This shaft turns both arms of a toggle clamp. A link drives it through a pin 35 mm from its axis. Datum: shaft axis and middle plane, z along the shaft.

- Two plain bushes for a 30 mm journal, z = 12.6 to 22.6 each side; shim rings in front of them end at z = 12.1.
- Seal lips run on 30 mm at z = 24.1.
- Arms from z = 27 to 49, with 22 mm square holes, corners R1; flats parallel and square to the line to the pin.
- Pin 14 mm, in two bushes 16 mm outside and 8 mm long.
- Link between them, 7.8 thick and 23 wide; it swings between 75° and 121° from the crank's outward line.
- Rollers pass 21 mm from the axis; the housing leaves a 49 mm radius.
- Torque 420 N m each cycle, rarely 1,750, shared by both arms.
- 2,000 a year.

At the rare peak each square end carries 875 N m, about 400 MPa in torsion. That calls for 42CrMo4, hardened right through and tempered. Forging shaft and crank as one piece avoids a joint under 1,750 N m and saves cutting the crank from a large bar.

The crank is 24 mm wide, which leaves 0.1 mm to each shim ring. An 8 mm slot takes the link and leaves an 8 mm cheek for each bush. The slot's floor is tilted to lie nearly parallel to the link at its 121° extreme, 12.2 mm from the pin against the link's half width of 11.5. It stays outside the hub's 17 mm radius, so the hub keeps its full section.

The squares measure 21.96 mm, and their corners are turned to 29 mm to clear the R1 corners in the arms. A short cone from 29 to 30 mm lets the seal's lip climb onto the journal unharmed. Centres in both ends serve turning and grinding.

The part in build123d (millimetres):

```python
"""Output shaft. Shaft and forked crank in one forging."""

import math
from build123d import *

LEAD_IN = 0.5
SQUARE = 22
ARM_T, ARM_GAP = 22, 54
SEAM = ARM_T + ARM_GAP / 2  # half the shaft's length
ROD_Y = 34  # the link's far pin travels along a line this far from the shaft's axis
CRANK, LINK = 35, 34
PAST_CENTRE = 2
CRANK_PIN = (CRANK, ROD_Y - LINK * math.cos(math.radians(PAST_CENTRE)))
EYE_R = 12
CRANK_W = 24
SLOT_W = 8
CRANK_BUSH_D = 16
CRANK_HUB_R, CRANK_SLOT_R, CRANK_SLOT_ANGLE, CRANK_SLOT_FILLET = 17, 17.5, 32, 1
JOURNAL_D, SQUARE_CORNER_D, SQUARE_PLAY, SQUARE_FILLET, CENTRE_D = 30, 29, 0.04, 0.5, 4
SEAL_RAMP = 1.5  # the seal's lip climbs this cone onto the journal


def section(*points):
    """Half the section of a turned piece, through (diameter, z)."""
    return Face(Wire.make_polygon([(d / 2, 0, z) for d, z in points]))


def crank_outline():
    flank = math.degrees(math.acos((CRANK_HUB_R - EYE_R) / CRANK))
    hub, eye = Vector(CRANK_HUB_R, 0).rotate(Axis.Z, flank), Vector(EYE_R, 0).rotate(Axis.Z, flank) + Vector(CRANK, 0)
    with BuildSketch() as flat:
        with BuildLine():
            ThreePointArc(hub, (-CRANK_HUB_R, 0), (hub.X, -hub.Y))
            Line((hub.X, -hub.Y), (eye.X, -eye.Y))
            ThreePointArc((eye.X, -eye.Y), (CRANK + EYE_R, 0), eye)
            Line(eye, hub)
        make_face()
    return flat.face()


shoulder = ARM_GAP / 2
end = [(JOURNAL_D, shoulder - SEAL_RAMP), (SQUARE_CORNER_D, shoulder), (SQUARE_CORNER_D, SEAM - LEAD_IN),
       (SQUARE_CORNER_D - 2 * LEAD_IN, SEAM), (CENTRE_D, SEAM), (0, SEAM - CENTRE_D / 2 / math.tan(math.radians(30)))]
with BuildPart() as shaft:
    revolve(section(*end, *[(d, -z) for d, z in reversed(end)]), Axis.Z)
    for angle in (0, 90):  # the flats of both squares
        with BuildSketch(Plane.XZ.rotated((0, 0, angle))):
            with GridLocations(SQUARE - SQUARE_PLAY + JOURNAL_D, 2 * shoulder + JOURNAL_D, 2, 2):
                RectangleRounded(JOURNAL_D, JOURNAL_D, SQUARE_FILLET)
        extrude(amount=JOURNAL_D, both=True, mode=Mode.SUBTRACT)
    extrude(crank_outline(), CRANK_W / 2, both=True)
    with BuildSketch(Plane.XZ.rotated((0, 0, CRANK_SLOT_ANGLE))):  # slot for the link
        with Locations((CRANK_SLOT_R + CRANK / 2, 0)):
            RectangleRounded(CRANK, SLOT_W, CRANK_SLOT_FILLET)
    extrude(amount=2 * CRANK, both=True, mode=Mode.SUBTRACT)
    with Locations(CRANK_PIN):
        Hole(CRANK_BUSH_D / 2)

result = shaft.part
```
